A pipe crawler's camera unit hangs between two upright sides. This is the left one; 60 a year.
- Datum: the top of the foot plate, and the crawler's cross centreline.
- The camera unit is held by two M6 screws a side, one 31 mm ahead of the centreline and one 51 behind. Crews reset its height over at least 75 mm, in steps of 20 or less; the lowest position is 23 above the foot.
- The foot has two locating holes for 4 mm pins, 44 ahead and behind, 3.97 outboard of the face toward the camera unit.
- A 14 mm thick gusset stands outboard on the centreline, its near edge 7.94 from the face toward the camera unit, with M5 threads at heights 24 and 78. It is screwed to the foot.
- The camera unit slides along the inner face, which must be smooth.
- Load: the camera's 50 N, shared by both sides. Sewage.

The load is only 25 N a side, so holes and pins set the size. I cut the cheek by laser from 7.94 mm 6061 plate, drill it and anodise it.

It is 116 mm long and 122 high. Two columns of six 6.6 mm holes at 17.5 mm pitch give 87.5 mm of travel. A slot would adjust without steps, but it would rely on friction to hold the height; a hole can't slip.

Two 4 mm dowels are pressed 5 mm into the lower edge and place the cheek on the foot. The hole leaves about 2 mm of plate on either side; 6 mm plate would leave almost nothing outboard of it. The gusset holds the cheek upright through two M5 screws. They are countersunk into the inner face, so the camera unit slides past them.

The part in CadQuery (millimetres):

```python
"""Left cheek."""

import cadquery as cq

SIDES = (-1, 1)
CLEAR = {3: 3.4, 4: 4.5, 5: 5.5, 6: 6.6}
SINK = 2.24  # countersink, in screw diameters (ISO 10642)
LEAD = 0.5  # lead-in chamfer
GRIP = 0.02  # off the hole of a dowel that is pressed
SMALL_DOWEL = 4
SMALL_DOWEL_L = 10
CHEEK_T = 7.94
PLATE_R = 3
FOOT_L = 116
CHEEK_Y, CHEEK_H = 51, 122
CHEEK_DOWELS = [(s * 44, CHEEK_Y + CHEEK_T / 2) for s in SIDES]
GUSSET_SCREWS = (24, 78)
HEIGHT_X, HEIGHT_FIRST, HEIGHT_STEP, HEIGHTS = (-31, 51), 23, 17.5, 6

HEIGHT_HOLES = [(x, HEIGHT_FIRST + k * HEIGHT_STEP) for x in HEIGHT_X for k in range(HEIGHTS)]


def make_right_cheek():
    """Flat: y is up, and the face at z = CHEEK_T looks toward the camera unit."""
    dowel_d = SMALL_DOWEL - GRIP
    return (
        cq.Workplane("XY")
        .box(FOOT_L, CHEEK_H, CHEEK_T, centered=(True, False, False))
        .edges("|Z and >Y")
        .fillet(PLATE_R)
        .faces(">Z")
        .workplane(origin=(0, 0, CHEEK_T))
        .pushPoints(HEIGHT_HOLES)
        .cskHole(CLEAR[6], CLEAR[6] + 2 * LEAD, 90)
        .faces(">Z")
        .workplane(origin=(0, 0, CHEEK_T))
        .pushPoints([(0, y) for y in GUSSET_SCREWS])
        .cskHole(CLEAR[5], SINK * 5, 90)
        .faces("<Y")
        .workplane(origin=(0, 0, CHEEK_T / 2))
        .pushPoints([(x, 0) for x, _ in CHEEK_DOWELS])
        .cskHole(dowel_d, dowel_d + 2 * 0.3, 90, depth=SMALL_DOWEL_L / 2)
    )


result = make_right_cheek().mirror("YZ")
```
